- The moving control surface at the trailing edge of a drone's left wing. It swings 25° each way.
- Datum: inner end of the hinge line; x outward along it, y aft, z up.
- The hinge is a 2 mm steel wire, drawn in from the outer end. Fixed cheeks hold it at x = -0.5 and 368.5, and a fixed knuckle 4 mm wide and 6.2 across at x = 184.
- From the hinge line to the wing's trailing edge is 45 mm at the inner end and 36 at the outer. The wing there is about 13 and 11 mm thick.
- A pushrod fork with a 2.3 mm gap and a 2 mm pin drives it at x = 120, 14 mm below the hinge, with up to 43 N.
- Play at the hinge must stay small over a long hire life. Rain gets in.
- 120 a year.

I want a light, hollow surface with its horn built in, which is a natural job for PA12 powder printing. Walls are 0.85 mm. The nose is round about the hinge line, so the gap to the wing stays the same as it swings.

Three closed cells leave solid material where loads enter: both ends, the middle knuckle and a 3 mm rib at the horn. The horn is 2 mm thick to enter the fork, and its root spreads along the underside to take the 43 N.

Nylon running on steel wire would wear loose, so there are 3.65 mm seats for bronze bushes at both ends, beside the knuckle and in the horn. Between them the wire has a 2.25 mm bore, and cones lead it in wherever it leaves a cell. The knuckle's slot is 4.8 mm wide. A 4 mm passage through all cells lets the powder out after printing. It can't drain them: its lower edge is at z = -2 and the cells' floor at about -5, so by itself it would leave some 3 mm of rain in each. Each cell therefore has a 4 mm hole through the underside at its inner end, which is the lower one as the wing rises outward: at x = 9, 125 and 193, y = 3.

CAD program (CadQuery, mm):

```python
"""Left elevon."""

import math
import cadquery as cq

SEAM_X = 300
SEAM_LE, SEAM_TE = -122, 97
LE_SWEEP = 22.3
TE_SWEEP = 16.4
TE_SWEEP_INNER = 12.5
THICKNESS, CAMBER, REFLEX_AT = 0.12, 0.018, 0.85  # reflexed section; the camber runs out toward the tip as washout
TE_RADIUS = 0.7  # of the mould's trailing edge
SKIN_WALL = 0.9
FIN_STATION = 584
HINGE_STATION = 190
HINGE_CHORD = 0.76
ELEVON_LENGTH = 368
ELEVON_WALL = 0.85
HINGE_WIRE = 2
HINGE_PLAY = 0.25
BUSH = (3.5, 3)
BUSH_SEAT = 3.65
HORN_X, ARM_LENGTH, ARM_THICK = 120, 14, 2


def tan(degrees):
    return math.tan(math.radians(degrees))


def sin(degrees):
    return math.sin(math.radians(degrees))


def cos(degrees):
    return math.cos(math.radians(degrees))


def crossing(f, inside, outside):
    """Where f turns from negative to positive."""
    while abs(outside - inside) > 0.0005:
        middle = (inside + outside) / 2
        inside, outside = (middle, outside) if f(middle) < 0 else (inside, middle)
    return (inside + outside) / 2


def wing_edges(x):
    """Leading and trailing edge at x from the middle."""
    out = x - SEAM_X
    return SEAM_LE + out * tan(LE_SWEEP), SEAM_TE + out * tan(TE_SWEEP if out > 0 else TE_SWEEP_INNER)


def foil(y, z, lead, trail, thickness, camber, wall):
    """How far a point lies outside an aerofoil's mould, which is one wall under its outside; z counts from the chord."""
    lead, trail, k = lead + wall, trail - wall - TE_RADIUS, 2.6 * (thickness * (trail - lead) / 2 - wall)
    u = min((y - lead) / (trail - lead), 1)
    v = max(u, 0)
    off = math.hypot(z - 9.6 * camber * (trail - lead) * v * (1 - v) * (REFLEX_AT - v), max(y - trail, 0))
    square = (k * k * (1 - v) ** 2 + TE_RADIUS**2) * u  # of the half thickness
    nose = k * k * (1 - v) * (1 - 3 * v) / (trail - lead) / 2
    return (off * off - square) / (math.hypot(off, nose) + math.sqrt(max(square, 0) + nose * nose))


def wing_mould(x, y, z, wall):
    return foil(y, z, *wing_edges(x), THICKNESS, CAMBER * min(1, 1 - (x - SEAM_X) / FIN_STATION), wall)


def panel_mould(x, y, z):
    return wing_mould(SEAM_X + x, y, z, SKIN_WALL)


def panel_height(x, y, side, out=0.0):
    """z of the outer panel's mould on that side, or of the surface that lies so far outside it."""
    return crossing(lambda z: panel_mould(x, y, z) - out, 1, 30 * side)


HINGE_SWEEP = math.degrees(math.atan((1 - HINGE_CHORD) * tan(LE_SWEEP) + HINGE_CHORD * tan(TE_SWEEP)))
HINGE_Y = sum(share * y for share, y in zip((1 - HINGE_CHORD, HINGE_CHORD), wing_edges(SEAM_X + HINGE_STATION)))
HINGE = cq.Plane((HINGE_STATION, HINGE_Y, 0), (cos(HINGE_SWEEP), sin(HINGE_SWEEP), 0), (0, 0, 1))  # in the panel


def hinge_height(x, y, side, out):
    """panel_height at a place that is given along and behind the hinge line."""
    at = HINGE.toWorldCoords((x, y, 0))
    return panel_height(at.x, at.y, side, out)


def elevon_chord(x):
    """From the hinge line to the trailing edge."""
    def behind(y):
        at = HINGE.toWorldCoords((x, y, 0))
        return at.y - wing_edges(SEAM_X + at.x)[1]
    return crossing(behind, 0, 100)


def elevon_section(x, wall=0.0):
    """Round nose about the hinge line, straight flanks, a thin round trailing edge."""
    nose = min(hinge_height(x, 0, 1, SKIN_WALL), -hinge_height(x, 0, -1, SKIN_WALL)) - 0.1
    tail, long = 1.0, elevon_chord(x) - 1.0
    lean = (nose - tail) / long
    if wall:
        nose, long, tail = nose - wall, long - (wall + 0.5 - tail) / lean, 0.5
    rise = math.sqrt(1 - lean * lean)
    a, b, c, d = ((y + r * lean, side * r * rise) for y, r, side in ((0, nose, -1), (0, nose, 1), (long, tail, 1), (long, tail, -1)))
    return (
        cq.Workplane("YZ", origin=(x, 0, 0))
        .moveTo(*a)
        .threePointArc((-nose, 0), b)
        .lineTo(*c)
        .threePointArc((long + tail, 0), d)
        .close()
        .val()
    )


KNUCKLE_SLOT = 4.8
ELEVON_BUSHES = ((0, -1), ((ELEVON_LENGTH - KNUCKLE_SLOT) / 2, 1), (ELEVON_LENGTH, 1))  # the mouth of each seat, and the way it faces

middle = ELEVON_LENGTH / 2

horn = (
    cq.Workplane("YZ", origin=(HORN_X, 0, 0))
    .moveTo(0, -ARM_LENGTH)
    .circle(3)
    .extrude(ARM_THICK / 2, both=True)
    .polyline([(3.5, -3), (-2.5, -ARM_LENGTH + 1.6), (1.6, -ARM_LENGTH - 2.5), (20, -2.5)])
    .close()
    .extrude(ARM_THICK / 2, both=True)
    .moveTo(0, -ARM_LENGTH)
    .circle(BUSH_SEAT / 2)
    .extrude(ARM_THICK, both=True, combine="cut")
)

elevon = cq.Workplane(obj=cq.Solid.makeLoft([elevon_section(x) for x in (0, ELEVON_LENGTH)])).union(horn)

for cell in ((6, HORN_X - 1.5), (HORN_X + 1.5, middle - 6.5), (middle + 5.5, ELEVON_LENGTH - 4)):
    elevon = elevon.cut(cq.Solid.makeLoft([elevon_section(x, ELEVON_WALL) for x in cell]))
    elevon = elevon.cut(
        cq.Solid.makeCone(3.2, 1, 2.2, cq.Vector(cell[0] + 0.01, 0, 0), cq.Vector(-1, 0, 0))
    )  # leads the wire in

elevon = elevon.cut(cq.Workplane(origin=(middle, -3, 0)).box(KNUCKLE_SLOT, 14, 20))  # for the middle knuckle

for x, way in ELEVON_BUSHES:
    seat = cq.Workplane("YZ", origin=(x + way * 0.1, 0, 0)).circle(BUSH_SEAT / 2).extrude(-way * (BUSH[1] + 0.1))
    elevon = elevon.cut(seat)

lengthwise = cq.Workplane("YZ", origin=(-1, 0, 0))
wire_hole = lengthwise.circle((HINGE_WIRE + HINGE_PLAY) / 2).extrude(ELEVON_LENGTH + 2)
elevon = elevon.cut(wire_hole)

powder_hole = cq.Workplane("YZ", origin=(-1, 8, 0)).circle(2).extrude(ELEVON_LENGTH + 2)
elevon = elevon.cut(powder_hole)  # lets the powder out

drains = cq.Workplane(origin=(0, 0, -10)).pushPoints([(x, 3) for x in (9, 125, 193)]).circle(2).extrude(7)
elevon = elevon.cut(drains)  # drain each cell at its lower, inner end

result = elevon
```
